This part turns an exhibition robot's trunk ±30° on its pelvis; 100 are needed a year. Heights count up from the flange of the actuator below, which has a 12 mm pilot, 0.8 high, and six M4 threads on a 26 mm circle. Shims between the actuator's case and the pelvis, nominally 0.5 mm, are picked so that this flange just meets the part when it rests on the ring. A slewing ring surrounds the axis: bore 35, top at 21.5 mm, turning inner ring 66 across with eight M4 threads on a 45 mm circle, fixed outer ring 95 across. In front, on an 83 mm circle, a fixed screw head 7 mm across stands from 22.3 to 26.3 mm and must stop the turn just past its range. The trunk's bracket sits at 32.5 mm, with a 12 mm bore and four M5 screws at ±29, ±12 mm. Loads are 35 N m of torque, 55 N m of tipping and 130 N of weight.

Everything here is round about one axis, so I turn it from 6061-T6 and add the holes and one slot on the mill.

A spigot of 34.96 mm slips through the ring's bore to the actuator, where a 12 mm recess takes the pilot. Above the ring, a step 56 mm across and 1 mm high rests on the inner ring only. It holds the 95 mm flange clear of the fixed outer ring. A short pilot on top centres the bracket.

Tipping goes into the ring through its eight screws, at most 4 × 55 / (8 × 0.045) = 610 N each. The six long M4 to the actuator carry torque. All these heads are sunk, so the bracket lies flat.

The stop is an arc slot in the flange, 7.4 mm wide, that lets the screw head travel 31° each way. At peak torque the head takes 35 / 0.0415 = 840 N. The slot leaves a 2.3 mm rim, which keeps the flange whole.

The model, in OpenSCAD:

```openscad
// Waist hub.

$fn = 96;
eps = 0.01;

TURN_RANGE = [-30, 30];
OVERRUN = 1;  // from the end of a range to its stop
CLEAR = 4.5;  // M4, ISO 273
CAP = 7;  // M4, ISO 4762 head
COUNTERBORE = 7.5;  // M4
LEAD_IN = 0.3;
SLIP = 0.04;

// slewing ring
SLEW_BORE = 35;
SLEW_OUTSIDE = 95;
SLEW_WIDTH = 15;
SLEW_INNER_PCD = 45;
SLEW_OUTER_PCD = 83;
SLEW_BOLTS = 8;

// joint actuator
SHOULDER_PILOT = 12;
SHOULDER_PCD = 26;
SHOULDER_COUNT = 6;

PROUD = 3;
STOP_ROOM = 0.4;  // what a slot has over its stop screw's head
SHIM = 0.5;
HUB_PILOT = 2;
PELVIS_PLATE_T = 12;
SLEW_SINK = 3;
HUB_D = SLEW_OUTSIDE;
HUB_T = 11;
HUB_SINK = 8;
HUB_BOLTS = [29, 12];
HUB_THREAD = 5;
TURN_STOP = 270;

WAIST_HUB_L = PELVIS_PLATE_T - SLEW_SINK + SLEW_WIDTH + HUB_T - PROUD + SHIM;

// diameter, length
WAIST_HUB = [
    [SLEW_BORE - SLIP, WAIST_HUB_L - HUB_T],
    [56, 1],
    [HUB_D, HUB_T - 1],
    [SHOULDER_PILOT - SLIP, HUB_PILOT]
];

function polar(r, degrees) = [r * cos(degrees), r * sin(degrees)];

module bolt_circle(d, count, start = 0) {
    for (k = [0 : count - 1])
        rotate([0, 0, start + 360 * k / count])
            translate([d / 2, 0, 0])
                children();
}

// Clearance hole with a counterbore, down from the hub's upper face.
module sunk(depth, head) {
    translate([0, 0, WAIST_HUB_L - depth - eps])
        cylinder(d = CLEAR, h = depth + 2 * eps);
    translate([0, 0, WAIST_HUB_L - head])
        cylinder(d = COUNTERBORE, h = head + eps);
}

// Turned from steps (diameter, length), counted from the drive's flange;
// a recess takes the drive's pilot, and the last step is a pilot in turn.
module hub(steps) {
    r = [for (s = steps) s[0] / 2];
    z1 = steps[0][1];
    z2 = z1 + steps[1][1];
    z3 = z2 + steps[2][1];
    z4 = z3 + steps[3][1];
    rotate_extrude($fn = 192)
        polygon([
            [0, HUB_PILOT],
            [SHOULDER_PILOT / 2, HUB_PILOT],
            [SHOULDER_PILOT / 2, 0],
            [r[0] - LEAD_IN, 0],
            [r[0], LEAD_IN],
            [r[0], z1],
            [r[1], z1],
            [r[1], z2],
            [r[2], z2],
            [r[2], z3],
            [r[3], z3],
            [r[3], z4 - LEAD_IN],
            [r[3] - LEAD_IN, z4],
            [0, z4]
        ]);
}

module waist_hub_holes() {
    bolt_circle(SHOULDER_PCD, SHOULDER_COUNT, 180 / SHOULDER_COUNT)
        sunk(WAIST_HUB_L, HUB_SINK);
    bolt_circle(SLEW_INNER_PCD, SLEW_BOLTS)
        sunk(HUB_T, 4.2);
    for (a = [1, -1], b = [1, -1])
        translate([a * HUB_BOLTS[0], b * HUB_BOLTS[1], WAIST_HUB_L - HUB_T + 1 - eps])
            cylinder(d = HUB_THREAD, h = HUB_T - 1 + 2 * eps);
}

// The way of the stop screw's head through the hub's flange.
module stop_slot() {
    r = SLEW_OUTER_PCD / 2;
    w = CAP + STOP_ROOM;
    from = TURN_STOP - TURN_RANGE[1] - OVERRUN;
    to = TURN_STOP - TURN_RANGE[0] + OVERRUN;
    n = 40;
    polygon(concat(
        [for (i = [0 : n]) polar(r + w / 2, from + (to - from) * i / n)],
        [for (i = [n : -1 : 0]) polar(r - w / 2, from + (to - from) * i / n)]
    ));
    for (a = [from, to])
        rotate(a)
            translate([r, 0])
                circle(d = w);
}

module waist_hub() {
    difference() {
        hub(WAIST_HUB);
        translate([0, 0, -eps])
            linear_extrude(WAIST_HUB_L + 2 * eps)
                stop_slot();
        waist_hub_holes();
    }
}

waist_hub();
```
